On a row of screw terminals at 7.62 mm pitch, a fitter must be able to tie three alternate terminals together, and undo this later. The next three alternate ones are tied in the same way from the row's opposite side.

Requirements:
- One shape for both sides; 40,000 a year.
- M3 screws with captive 5.5 mm washers, which rise with them. The screws are loosened, not taken out.
- The terminals lie in bays 6.5 mm wide; the barriers between them end 5.8 mm from the screw row.
- Metal of the skipped terminals reaches 4.5 mm from the row. Keep at least 1.5 mm from it.
- Mounting bolts start 10 mm from the row and must stay reachable from above.
- Up to 4 A, at up to 70 °C.

A link that slides in under loosened screws must be flat and open-ended. I blank it in one stroke from 0.6 mm brass, with three forks at 15.24 mm spacing. Each fork is 5.8 mm wide to fit its bay, with a 3.2 mm slot for the M3 screw.

From each fork a finger 3 mm wide runs out past the barriers to a bow that passes the skipped terminal. The bow's inner edge lies 6.5 mm from the screw row, 2 mm clear of that terminal's metal. Its outer edge lies at 9.5 mm, short of the bolts.

The section of 3 x 0.6 = 1.8 mm² carries 4 A at 2.2 A/mm². Because the fingers are evenly spaced, the same piece turned by half a turn serves the other side.

CAD program (build123d, mm):

```python
"""Long jumper."""

from build123d import *

PITCH = 7.62
JUMPER_T, JUMPER_W, JUMPER_REACH, JUMPER_R, FORK_D, FORK_SLOT = 0.6, 3, 9.5, 4, 5.8, 3.2  # the bow ends 0.5 short of the mounting bolts
LONG_FINGERS = (-2, 0, 2)
fingers = LONG_FINGERS

ys = [k * PITCH for k in fingers]
with BuildPart() as link:
    with BuildSketch() as flat:
        for a, b in zip(ys, ys[1:]):  # one bow from each finger to the next
            with Locations((0, (a + b) / 2)):
                RectangleRounded(2 * JUMPER_REACH, b - a + JUMPER_W, JUMPER_R)
                RectangleRounded(2 * (JUMPER_REACH - JUMPER_W), b - a - JUMPER_W, JUMPER_R - JUMPER_W, mode=Mode.SUBTRACT)
        split(bisect_by=Plane.YZ, keep=Keep.BOTTOM)
        fillet(flat.vertices().sort_by_distance((-JUMPER_REACH, 0, 0))[0], 0.5)
        with Locations(*[(0, y) for y in ys]):  # forks under the screw heads
            RectangleRounded(FORK_D - 1.4, FORK_D, 1.2)
            with Locations((FORK_D / 2, 0)):
                SlotCenterToCenter(FORK_D, FORK_SLOT, mode=Mode.SUBTRACT)
    extrude(amount=JUMPER_T)

result = link.part
```
